Between the long hand and the turn counter of a dial indicator, this arbor passes on the motion and keeps both turning the same way. It runs between two jewels with inner faces 4.4 mm apart, each 1.2 mm thick with a 1.0 mm bore. Measured from the rear jewel's inner face, it carries a 30-tooth brass wheel, 2.0 mm in the bore, from 0.4 to 1.4 mm. It drives a 48-tooth wheel lying from 1.9 to 2.9 mm, at 9.04 mm centres, which must turn once for its four turns; that wheel is module 0.3 with a 20 degree pressure angle, shifted in by 0.4 module. The steady torque is under 0.1 N mm. Yearly need: 1,500.

Four turns to one against 48 teeth means 12 teeth, shifted out by 0.4 module to avoid undercut and suit the wheel.

The teeth start at 1.4 mm, exactly where the carried wheel must end. That wheel is pressed on from the rear until it meets the ends of the teeth, so they set its height and no collar is needed. Its seat is 2.02 mm across, 0.02 mm tight. The teeth run on to 3.3 mm, beyond both faces of the driven wheel.

The 2.02 mm shoulders end 0.05 mm short of each jewel. The pivots are 0.965 mm across and 1.2 mm long, the depth of a jewel. Torque is trifling, so wear decides the material: 420 stainless, turned, hobbed, hardened, and ground on the pivots.

The part in CadQuery (millimetres):

```python
"""Idler pinion, along z. The rear jewel's inner face is at z = 12.1, the front one's at z = 16.5."""

from math import acos, cos, degrees, pi, radians, sin, tan
import cadquery as cq

PRESS = 0.02


def polar(r, angle):
    return r * cos(radians(angle)), r * sin(radians(angle))


CASE_TOP = 16.5
HUB_BORE = 0.95
MODULE = 0.3
BACKLASH, SHIFT = 0.03, 0.4  # pinions are shifted out, wheels in
PINION = 12
WHEEL_T, WHEEL_Z, COUNTER_WHEEL_Z, ARBOR_D = 1, 12.5, 14, 2
JEWEL_H = 1.2
END_SHAKE = 0.05
PIVOT_D = HUB_BORE + 0.015  # runs in its jewel; this arbor carries no hand, but shares the size with those that do
BRIDGE_Z = 12.1


def shaft(pivot_d, seat_d, rear, front, pivot_h, lead=0.1):
    """A shaft with a pivot at each end, with both ends chamfered."""
    pivot, seat = pivot_d / 2, seat_d / 2
    z0, z1 = rear - pivot_h, front + pivot_h
    return (
        cq.Workplane("XZ")
        .polyline([
            (0, z0), (pivot - lead, z0), (pivot, z0 + lead), (pivot, rear), (seat, rear),
            (seat, front), (pivot, front), (pivot, z1 - lead), (pivot - lead, z1), (0, z1),
        ])
        .close()
        .revolve(360, (0, 0), (0, 1))
    )


def tip_d(teeth, shift):
    return MODULE * (teeth + 2 + 2 * shift)


def gear(teeth, shift, z0, z1):
    """A 20 degree involute gear from z0 to z1, with a tooth on +x."""
    pitch, tip = MODULE * teeth / 2, tip_d(teeth, shift) / 2
    base, root = pitch * cos(radians(20)), pitch - MODULE * (1.25 - shift)
    thickness = MODULE * (pi / 2 + 2 * shift * tan(radians(20))) - BACKLASH / 2
    middle = (base + tip) / 2

    def involute(r):
        return tan(acos(base / r)) - acos(base / r)

    def flank(r, side, k):
        half = thickness / (2 * pitch) + involute(pitch) - involute(max(r, base))
        return polar(r, 360 * k / teeth + side * degrees(half))

    outline = cq.Workplane("XY", origin=(0, 0, z0)).moveTo(*flank(root, -1, 0))
    for k in range(teeth):
        outline = (
            outline.lineTo(*flank(base, -1, k))
            .threePointArc(flank(middle, -1, k), flank(tip, -1, k))
            .threePointArc(polar(tip, 360 * k / teeth), flank(tip, 1, k))
            .threePointArc(flank(middle, 1, k), flank(base, 1, k))
            .lineTo(*flank(root, 1, k))
            .threePointArc(polar(root, 360 * (k + 0.5) / teeth), flank(root, -1, k + 1))
        )
    return outline.close().extrude(z1 - z0)


SEAT_D, FRONT = ARBOR_D + PRESS, CASE_TOP - END_SHAKE
REAR = BRIDGE_Z + END_SHAKE
WHEEL_TOP, IDLER_TOP = WHEEL_Z + WHEEL_T, COUNTER_WHEEL_Z + WHEEL_T + 0.4

arbor = shaft(PIVOT_D, SEAT_D, REAR, FRONT, JEWEL_H)
result = arbor.union(gear(PINION, SHIFT, WHEEL_TOP, IDLER_TOP))
```
